The fixed shaft of a cable sheave on a ship's docking head rests in two upright side plates. Each plate needs a reinforced seat for it.

- Shaft: 80 mm, does not turn; it is pushed in from one side.
- Side plates: structural steel, 20 mm thick, inner faces 160 mm apart. The sheave's bearing stack fills that gap to within 1 mm, so nothing may stand inward.
- Load: a 118 kN cable that runs back beside itself pulls with 235 kN, shared by both seats.
- On the outer side, a shaft retainer (one end) or a length counter (the other) is held by four M10 screws on a 116 mm circle.
- Both seats must line up after the side plates are welded.
- Salt spray; 20 a year.

A 20 mm plate alone would be deep enough for the M10 screws, but it would carry 118 kN on 80 x 20 mm, 74 MPa. A welded-in ring 40 mm long halves the pressure to 37 MPa. It ends flush inside and stands 20 mm out.

I turn it from hollow bar in S355, which welds to the plate. The outside is 150 mm. With the screws on their 116 mm circle, that leaves 12 mm of steel outside the threads and 13 mm towards the bore. The threads are 17 mm deep.

Welding pulls the seats out of line, so the bore is finished in one pass through both, to 80.2 mm. The 0.2 mm lets the shaft slide in by hand. Only then are the threads cut. The ring's edges have 1 mm chamfers.

The part in OpenSCAD (millimetres):

```openscad
// Sheave boss.

$fn = 192;

PLAY = 0.2;
HEAD_PIN = 80;
SHEAVE_BOSS_L = 40;
HEAD_FLANGE_D = 150;
HEAD_FLANGE_CIRCLE = 116;

eps = 0.01;


// A hole that goes down from z = 0.
module bore(d, depth) {
    translate([0, 0, -depth])
        cylinder(d = d, h = depth + eps);
}


module on_circle(d, count, start = 45) {
    for (k = [0 : count - 1])
        rotate([0, 0, start + 360 * k / count])
            translate([d / 2, 0, 0])
                children();
}


// A plain ring or tube on z = 0, its edges chamfered.
module sleeve(inside, outside, length, edge) {
    ri = inside / 2;
    ro = outside / 2;
    rotate_extrude()
        polygon([
            [ri + edge, 0],
            [ro - edge, 0],
            [ro, edge],
            [ro, length - edge],
            [ro - edge, length],
            [ri + edge, length],
            [ri, length - edge],
            [ri, edge]
        ]);
}


module tapped_boss(inside, outside, length, thread, circle) {
    difference() {
        sleeve(inside, outside, length, 1);
        translate([0, 0, length])
            on_circle(circle, 4)
                bore(thread, 1.5 * thread + 2);
    }
}


tapped_boss(HEAD_PIN + PLAY, HEAD_FLANGE_D, SHEAVE_BOSS_L, 10, HEAD_FLANGE_CIRCLE);
```
